In a toy-sized gearbox, this gear turns the motor's drive through a right angle, slows it 3:1 and passes it on. Levels are in mm from the motor's axis, which crosses this gear's axis.

- Input: nylon spur pinion, 8 teeth, module 0.5, 20°, tip radius 2.6, root radius 1.55. It lies 4.2 to 7.1 from this gear's axis and turns at 9,600 rpm, with 3 mN m at stall.
- Output: nylon wheel of 24 teeth, module 0.5, shifted −0.35, 8.0 away, between levels −1.1 and 0.4. It must turn at a third of this gear's speed.
- It runs on a fixed steel pin 1.5 across, between housing faces at −4.05 and 3.35.
- The next pin, also 1.5 across, stands 8.0 away.
- Two round posts of the housing, 5.18 across at the level of this gear's rim, stand 9.44 away, one on each side of the motor's pinion.
- Greased for life; 200,000 a year.

Both neighbours are nylon, so this gear is acetal, moulded in one piece: 24 face teeth below, an 8-tooth pinion above.

The face teeth lie within a radius of 6.7 mm, which passes the next pin by 0.55 mm and the housing's two posts by only 0.15 mm, so the rim can't grow. They rise from −2.75 to −1.7, leaving 0.15 mm at the tips and roots of the mating pinion and 0.6 mm under the output wheel. A face tooth's flank must lean more as the radius grows, here from 14° to 32°. The teeth are eased at both ends so that the middle bears.

The mesh pushes the gear down. Its back is therefore only 0.05 mm above the housing's face, and the other 0.25 mm of end play is at the top. The teeth then stay at their right depth.

The upper pinion overlaps its wheel by 0.2 mm. Above it, a 3 mm hub lengthens the bore to 7.1 mm, so the gear can't rock much on its 0.08 mm of play.

CAD program (build123d, mm):

```python
"""Crown gear."""

from functools import cache
from math import acos, cos, degrees, pi, radians, sin, sqrt, tan
from build123d import *

DRAFT = 0.6
TAPER = tan(radians(DRAFT))
PIN_D = 1.5
BORE_LEAD = 0.15
MODULE, PRESSURE_ANGLE = 0.5, 20
WHEEL_TEETH, MOTOR_TEETH, CROWN_PINION_TEETH, SECOND_PINION_TEETH, THIRD_PINION_TEETH = 24, 8, 8, 9, 12
SHIFT, BACKLASH = 0.35, 0.08  # pinions are shifted out and wheels in; the pinions give the backlash
ADDENDA = {WHEEL_TEETH: 0.9, CROWN_PINION_TEETH: 0.85, SECOND_PINION_TEETH: 0.9, THIRD_PINION_TEETH: 0.95}  # in modules, by number of teeth
PINION_ROOT_RISE, WHEEL_ROOT_RISE = 0.15, 0.32  # the gaps between the teeth have round bottoms; a wheel's is a full round that runs smoothly into its flanks
ZIGZAG = 3.4  # the second and third pin stand so far to either side of the middle
GEAR_PLAY = 0.08  # with gears and pins pushed through their play by the load, the spur meshes keep contact ratios of 1.1 and more
GEAR_BORE = PIN_D + GEAR_PLAY
CROWN_BACK, CROWN_ROOT, CROWN_TIP = -3.9, -2.75, -1.7  # levels along the axle
CROWN_SINK = 0.1  # the mesh presses the crown onto its boss, so its back and hub lie so far below the middle of their end play
CROWN_SECTIONS = ((5.8, 0.46, 14), (6.1, 0.57, 21), (6.7, 0.58, 32))  # radius, tooth thickness at the pitch plane, flank angle; these give the crown's backlash
SECOND_WHEEL, THIRD_WHEEL, OUTPUT_WHEEL = (-1.1, 0.4), (1.0, 3.0), (3.6, 6.4)  # from, to along the axle; wheels that overlap stand 0.6 apart
PINION_OVERHANG = 0.2
HUB_STUB_D, SECOND_HUB_TOP, THIRD_HUB_FOOT = 3.0, 4.7, -2.4  # long hubs keep the gears from rocking


def centres(teeth):
    """Centre distance of a pinion and its wheel."""
    return MODULE * (teeth + WHEEL_TEETH) / 2


THIRD_PIN = Vector(-sqrt(centres(THIRD_PINION_TEETH) ** 2 - ZIGZAG**2), ZIGZAG)
SECOND_PIN = Vector(THIRD_PIN.X - sqrt(centres(SECOND_PINION_TEETH) ** 2 - (2 * ZIGZAG) ** 2), -ZIGZAG)
CROWN_PIN = Vector(SECOND_PIN.X - sqrt(centres(CROWN_PINION_TEETH) ** 2 - ZIGZAG**2), 0)
SPINDLES = ((CROWN_PIN, -7.3, CROWN_BACK, THIRD_WHEEL[1] + PINION_OVERHANG),
            (SECOND_PIN, -7.2, CROWN_BACK - 0.3, SECOND_HUB_TOP),
            (THIRD_PIN, -6.0, THIRD_HUB_FOOT, OUTPUT_WHEEL[1] + PINION_OVERHANG))
CROWN_R = CROWN_SECTIONS[-1][0]


def polar(radius, angle):
    return radius * cos(radians(angle)), radius * sin(radians(angle))


def turned(points, rounds=()):
    """A solid of revolution about z from (radius, z) corners; rounds: (index, radius) of those that are rounded."""
    with BuildPart() as solid:
        with BuildSketch(Plane.XZ) as section:
            with BuildLine():
                Polyline(*points, close=True)
            make_face()
            for index, radius in rounds:
                fillet(section.vertices().sort_by_distance((*points[index], 0))[0], radius)
        revolve(axis=Axis.Z)
    return solid.part


def drafted(d, start, end):
    """A boss or core pin on z, d across at its free end and wider toward its start."""
    return turned([(0, start), (d / 2 + abs(end - start) * TAPER, start), (d / 2, end), (0, end)])


@cache
def involute_teeth(teeth, shift, addendum, backlash):
    """A spur gear's outline, with a tooth on +x."""
    alpha = radians(PRESSURE_ANGLE)
    pitch_r = MODULE * teeth / 2
    base_r, root_r, tip_r = pitch_r * cos(alpha), pitch_r + MODULE * (shift - 1.25), pitch_r + MODULE * (shift + addendum)
    foot_r = root_r + (WHEEL_ROOT_RISE if teeth == WHEEL_TEETH else PINION_ROOT_RISE)
    half_at_base = (MODULE * (pi / 2 + 2 * shift * tan(alpha)) - backlash) / (2 * pitch_r) + tan(alpha) - alpha
    flank = []
    for step in range(5):
        r = base_r + (tip_r - base_r) * (step / 4) ** 1.5
        roll = acos(base_r / r)
        flank.append((r, degrees(half_at_base - tan(roll) + roll)))
    foot, tip = flank[0][1], flank[-1][1]
    with BuildSketch() as outline:
        with BuildLine():
            for tooth in range(teeth):
                middle, following = 360 * tooth / teeth, 360 * (tooth + 1) / teeth
                for side in (-1, 1):
                    Spline(*[polar(r, middle + side * half) for r, half in flank])
                    Line(polar(foot_r, middle + side * foot), polar(base_r, middle + side * foot))
                ThreePointArc(polar(tip_r, middle - tip), polar(tip_r, middle), polar(tip_r, middle + tip))
                ThreePointArc(polar(foot_r, middle + foot), polar(root_r, (middle + following) / 2), polar(foot_r, following - foot))
        make_face()
    return outline.sketch


def teeth_between(teeth, start, end, backlash=BACKLASH):
    """A wheel or pinion between two levels."""
    form = (-SHIFT, ADDENDA[teeth], 0.0) if teeth == WHEEL_TEETH else (SHIFT, ADDENDA[teeth], backlash)
    with BuildPart() as gear:
        with BuildSketch(Plane.XY.offset(start)):
            add(involute_teeth(teeth, *form))
        extrude(amount=end - start)
    return gear.part


def gear_bore(start, end, d=GEAR_BORE, lead=BORE_LEAD):
    r = d / 2
    return turned([(0, start), (r + lead, start), (r, start + lead), (r, end - lead), (r + lead, end), (0, end)])


def crown_tooth():
    """A face gear's tooth on +x: its flanks lean more with the radius, and are eased at both ends so that the middle bears."""
    pitch_plane, foot = -MODULE * MOTOR_TEETH / 2, CROWN_ROOT - 0.05
    with BuildPart() as tooth:
        for radius, thickness, lean in CROWN_SECTIONS:
            low, high = (thickness / 2 + (pitch_plane - level) * tan(radians(lean)) for level in (foot, CROWN_TIP))
            with BuildSketch(Plane.YZ.offset(radius - 0.06)):
                Polygon((-low, foot), (low, foot), (high, CROWN_TIP), (-high, CROWN_TIP), align=None)
        loft(ruled=True)
    return tooth.part


@cache
def make_crown_gear():
    back, pinion_top, top = CROWN_BACK - CROWN_SINK, SECOND_WHEEL[1] + PINION_OVERHANG, SPINDLES[0][3] - CROWN_SINK
    with BuildPart() as gear:
        add(turned([(0, back), (CROWN_R, back), (CROWN_R, CROWN_ROOT), (0, CROWN_ROOT)]))
        with PolarLocations(0, WHEEL_TEETH):
            add(crown_tooth())
        add(teeth_between(CROWN_PINION_TEETH, CROWN_ROOT, pinion_top))
        add(drafted(HUB_STUB_D, pinion_top, top))
        add(gear_bore(back, top), mode=Mode.SUBTRACT)
    return gear.part


result = make_crown_gear()
```
